- Stops a 225 g battery from sliding on the top plate of an acrobatic quadcopter, and keeps it off the screw heads. A strap pulls the battery down.
- Datum: frame centre, nose toward -y, z = 0 on the plate.
- Screw heads, 5.7 mm across and 1.65 mm high, stand at (±12.5, 28) and (±12.5, 79).
- A camera mount covers the plate forward of y -24. Behind that the plate is 29.6 mm wide at its narrowest, and it ends at y 83.8.
- The plate has slots 5.5 mm wide at x ±5.3, centred at y -18, -7.5, 4, 15, 40.5, 55.5 and 70.5, with lengths of 7, 8, 7, 7, 7, 15 and 9 mm. They should stay open.
- The battery presses with up to 22 N in flight, more under the strap.
- Outdoors: dust, grass, sun.
- 10,000 a year; the mass should be low.

Grip and height settle this piece. The mat is 2.1 mm thick, so even without its studs it carries the battery 0.45 mm above the screw heads. Studs 0.4 mm high and 1.3 mm across, at a pitch of 2.1 mm, bring it to 2.5 mm. They bite into the battery's soft wrap and leave channels where dust can go.

Rubber grips better than a hard plastic. It is pressed in a mould with a studded cavity against a flat plate, so the underside comes out smooth for a self-adhesive back.

The mat is 28.6 mm wide, inside the plate's narrowest part, and runs from y -17.1 to 78. It draws in to x ±9 beside the screws at y 28, and its rear corners stop ahead of those at y 79. Ten slots repeat the plate's, and the last pair becomes two notches open to the rear. The pointed front leaves the pair at y -18 open, but for a sliver 0.3 mm wide at the edge of each. Each stud stays whole, at least 0.1 mm inside the edge.

The model, in build123d:

```python
"""Battery pad. A self-adhesive mat with a field of studs that grip the pack."""

import math
from build123d import *

INSIDE_R = 1.6
VENT_X, VENT_W = 5.3, 5.5
VENTS = [(-7.5, 8), (4, 7), (15, 7), (40.5, 7), (55.5, 15)]  # middle and length
REAR_VENT = (70.5, 9)
PAD_X, PAD_T, STUD_D, STUD_H, STUD_PITCH = 14.3, 2.5, 1.3, 0.4, 2.1  # the mat alone stands 0.45 above the screw heads


def outline(corners):
    """A face from corners (x, y), or (x, y, radius) where they are rounded."""
    points, turns = [Vector(corner[:2]) for corner in corners], []
    for k, corner in enumerate(corners):
        here, radius = points[k], corner[2] if len(corner) > 2 else 0
        back, ahead = (points[k - 1] - here).normalized(), (points[(k + 1) % len(points)] - here).normalized()
        half = math.radians(back.get_angle(ahead)) / 2
        leg, rise = radius / math.tan(half), radius / math.sin(half) - radius
        turns.append((here + back * leg, here + (back + ahead).normalized() * rise, here + ahead * leg) if radius else (here,))
    with BuildSketch() as sketch:
        with BuildLine():
            for turn, following in zip(turns, turns[1:] + turns[:1]):
                if len(turn) > 1:
                    ThreePointArc(*turn)
                Line(turn[-1], following[0])
        make_face()
    return sketch.sketch


def both_sides(half):
    """The corners of a right half, and their mirror image about Y."""
    return half + [(-x, *rest) for x, *rest in reversed(half) if x]


def pair(x, y):
    return [(x, y), (-x, y)]


def lozenge(x, y, width, length, radius=INSIDE_R):
    """The corners of a slot along Y with pointed ends."""
    w, l = width / 2, length / 2 + 0.2
    return [(x + dx, y + dy, radius) for dx, dy in ((0, -l), (w, w * 0.6 - l), (w, l - w * 0.6), (0, l), (-w, l - w * 0.6), (-w, w * 0.6 - l))]


NOTCH_IN, NOTCH_OUT, NOTCH_Y = VENT_X - VENT_W / 2, VENT_X + VENT_W / 2, REAR_VENT[0] - REAR_VENT[1] / 2
PAD_EDGE = both_sides([(0, -17.5, 3), (PAD_X, -10, 2), (PAD_X, 22.5, 1), (9, 25, 2), (9, 31, 2), (PAD_X, 33.5, 1), (PAD_X, 70, 2), (11.5, 75, 1), (NOTCH_OUT, 75, 1),
                       (NOTCH_OUT, NOTCH_Y + 1.5, 1.5), (VENT_X, NOTCH_Y - 0.2, 1.5), (NOTCH_IN, NOTCH_Y + 1.5, 1.5), (NOTCH_IN, 78, 1.5)])

with BuildPart() as pad:
    with BuildSketch() as mat:
        add(outline(PAD_EDGE))
        for y, length in VENTS:
            for x, _ in pair(VENT_X, y):
                add(outline(lozenge(x, y, VENT_W, length)), mode=Mode.SUBTRACT)
    extrude(amount=PAD_T - STUD_H, dir=(0, 0, 1))
    field = offset(mat.sketch, -STUD_D / 2 - 0.1, mode=Mode.PRIVATE).face()
    spots = [(column * STUD_PITCH, row * STUD_PITCH) for column in range(-6, 7) for row in range(-8, 38)]
    with BuildSketch(Plane.XY.offset(PAD_T - STUD_H)):
        with Locations(*[spot for spot in spots if field.is_inside(spot)]):
            Circle(STUD_D / 2)
    extrude(amount=STUD_H)

result = pad.part
```
